- Gear wheel that passes 1.6 N·m at stall from a small pinion to the shaft it sits on.
- Heights are from the shaft's shoulder, on which the wheel stops.
- Driving pinion: 9 teeth, module 0.4, shift +0.5, 9.0 away, toothed from −0.25 to 2.9; the ratio is 4.
- Shaft: 10 teeth of module 0.5, shift +0.54 (root 4.29), turned down to 5.4 across, from 0 to 2.9. The wheel comes on from above and must never slip.
- A 7 mm shaft stands 11.0 away on the other side.
- A gear turns 0.25 below the shoulder; a fixed bush face is 3.05 above it.
- Greased, about 260 rpm, 10,000 a year.

The 9.0 mm centres and the ratio of 4 give 36 teeth of module 0.4. A shift of −0.5 balances the pinion's and brings the tips to 14.76 mm, which passes the neighbouring shaft by 0.12 mm.

I make the wheel 2.8 mm wide, so the shaft's end stands 0.1 mm proud and meets the bush face before the wheel can. At 1.6 N·m the tooth force is about 220 N along the pitch circle, on a small pinion, so the flanks need a hard case: 16MnCr5, turned from bar, broached and hobbed.

A round press fit could slip. The hole is a ten-pointed star instead, 0.02 mm tight on the turned-down tips and 0.1 mm clear at the roots, both on the diameter. A countersink underneath leads the shaft in. The wheel goes on soft, is laser welded round the star, and is hardened together with its shaft.

The model, in build123d:

```python
"""Third wheel."""

import math
from build123d import *

MESH_3 = (0.4, 9, 36, 0.5, -0.5)
MESH_4 = (0.5, 10, 33, 0.54, 0)
PRESSURE_ANGLE, TOPPING, BACKLASH = 20, 0.05, 0.01  # the tips are turned down by this share of a module; each tooth is thinned by the backlash
PRESS = 0.02
THIRD_W = 2.8
THIRD_STUB_D = 5.4
STAR_PLAY = 0.1


def polar(radius, angle):
    return radius * math.cos(math.radians(angle)), radius * math.sin(math.radians(angle))


def facing_down(x, z):
    return Plane((x, 0, z), x_dir=(1, 0, 0), z_dir=(0, 0, -1))


def pinion_of(mesh):
    """Module, teeth and shift."""
    return mesh[0], mesh[1], mesh[3]


def wheel_of(mesh):
    return mesh[0], mesh[2], mesh[4]


def tip_d(module, teeth, shift):
    return module * (teeth + 2 + 2 * shift - 2 * TOPPING)


def root_d(module, teeth, shift):
    return module * (teeth - 2.5 + 2 * shift)


def gear_outline(module, teeth, shift, tip=None, root=None):
    """Involute teeth with round roots, the first one on +X."""
    tip_r, root_r = (tip or tip_d(module, teeth, shift)) / 2, (root or root_d(module, teeth, shift)) / 2
    alpha, pitch_r, step = math.radians(PRESSURE_ANGLE), module * teeth / 2, 360 / teeth
    base_r = pitch_r * math.cos(alpha)
    thickness = module * (math.pi / 2 + 2 * shift * math.tan(alpha)) - BACKLASH

    def half_angle(radius):
        roll = math.acos(min(base_r / radius, 1))
        return math.degrees(thickness / (2 * pitch_r) + math.tan(alpha) - alpha - math.tan(roll) + roll)

    foot_r = root_r + 0.3 * module
    radii = [foot_r + (tip_r - foot_r) * k / 4 for k in range(5)]
    rising, falling = [polar(r, -half_angle(r)) for r in radii], [polar(r, half_angle(r)) for r in reversed(radii)]
    with BuildLine() as tooth:
        Spline(rising)
        ThreePointArc(rising[-1], (tip_r, 0), falling[0])
        Spline(falling)
        ThreePointArc(falling[-1], polar(root_r, step / 2), polar(foot_r, step - half_angle(foot_r)))
    with BuildSketch() as sketch:
        make_face([edge.rotate(Axis.Z, k * step) for k in range(teeth) for edge in tooth.edges()])
    return sketch.sketch


def star_hole(mesh, stub_d):
    """The broached hole that grips the stub teeth of this mesh's pinion."""
    return gear_outline(*pinion_of(mesh), tip=stub_d - PRESS, root=root_d(*pinion_of(mesh)) + STAR_PLAY)


def star_mouth(mesh, stub_d):
    """The countersink that leads a stub into its star hole, as a body to cut with: mouth at the origin, toward -Z."""
    inner = root_d(*pinion_of(mesh)) / 2
    with BuildPart() as mouth:
        Cone(inner, stub_d / 2 + STAR_PLAY / 2, stub_d / 2 + STAR_PLAY / 2 - inner, align=(Align.CENTER, Align.CENTER, Align.MAX))
    return mouth.part


with BuildPart() as wheel:
    extrude(gear_outline(*wheel_of(MESH_3)), THIRD_W)
    extrude(star_hole(MESH_4, THIRD_STUB_D), THIRD_W, mode=Mode.SUBTRACT)
    with Locations(facing_down(0, 0)):
        add(star_mouth(MESH_4, THIRD_STUB_D), mode=Mode.SUBTRACT)

result = wheel.part
```
